- Carries leaked solvent from a sump under a flow cell to a drip tray, by gravity alone.
- Datum: the drain hole's axis at the underside of the sump casting; y toward the tray, z up.
- Drain hole: 6.1 mm, vertical. The sump's floor is at z +5.
- Tray: its near edge is at y 30 and its rim at z -51. It reaches far beyond in y.
- A switch with its screws hangs under the casting from y 18 to 46, down to z -13.
- The casting, with the tube in place, is lowered over the tray and shifted by 2 mm, so the tube must stay above the rim.
- Liquids: water, methanol, acetonitrile, ethanol.
- 1,000 a year.

The tray begins 30 mm to the side of the drain, so a straight pipe would miss it. A hose would need clips and could sag into a trap. A bent 304 stainless tube, 6 mm outside with 1 mm walls, holds its shape and stands the solvents.

It goes 10 mm straight down, bends by 70°, runs 29 mm at a fall of 20°, and bends back to drop vertically. Both bends have a 12 mm radius, twice the diameter, so one bending tool serves.

The top sits 0.5 mm below the sump's floor, so no lip holds liquid back, and it is glued in the hole. The outlet lies 43 mm to the side, 13 mm inside the tray's edge and 3 mm above its rim. The sloping run passes below the switch. Surface tension can hold about 7 mm of water in a 4 mm bore; the tube falls 52 mm.

The model, in CadQuery:

```python
"""Drain tube.

The origin is the middle of its top end, 4.5 mm above the brief's datum, and the tray lies toward -y, not +y.
"""

from math import cos, radians, sin

import cadquery as cq

DRAIN_D = 6
DRAIN_LEG, DRAIN_R, DRAIN_BEND, DRAIN_RUN = 10, 12, 70, 29

bend = radians(DRAIN_BEND)
arc = (-DRAIN_R * (1 - cos(bend)), -DRAIN_R * sin(bend))  # from end to end of each bend
path = (
    cq.Workplane("YZ")
    .moveTo(0, 0)
    .line(0, -DRAIN_LEG)
    .tangentArcPoint(arc, relative=True)
    .line(-DRAIN_RUN * sin(bend), -DRAIN_RUN * cos(bend))
    .tangentArcPoint(arc, relative=True)
    .line(0, -DRAIN_LEG)
)

result = (
    cq.Workplane("XY")
    .circle(DRAIN_D / 2)
    .circle(DRAIN_D / 2 - 1)
    .sweep(path)
)
```
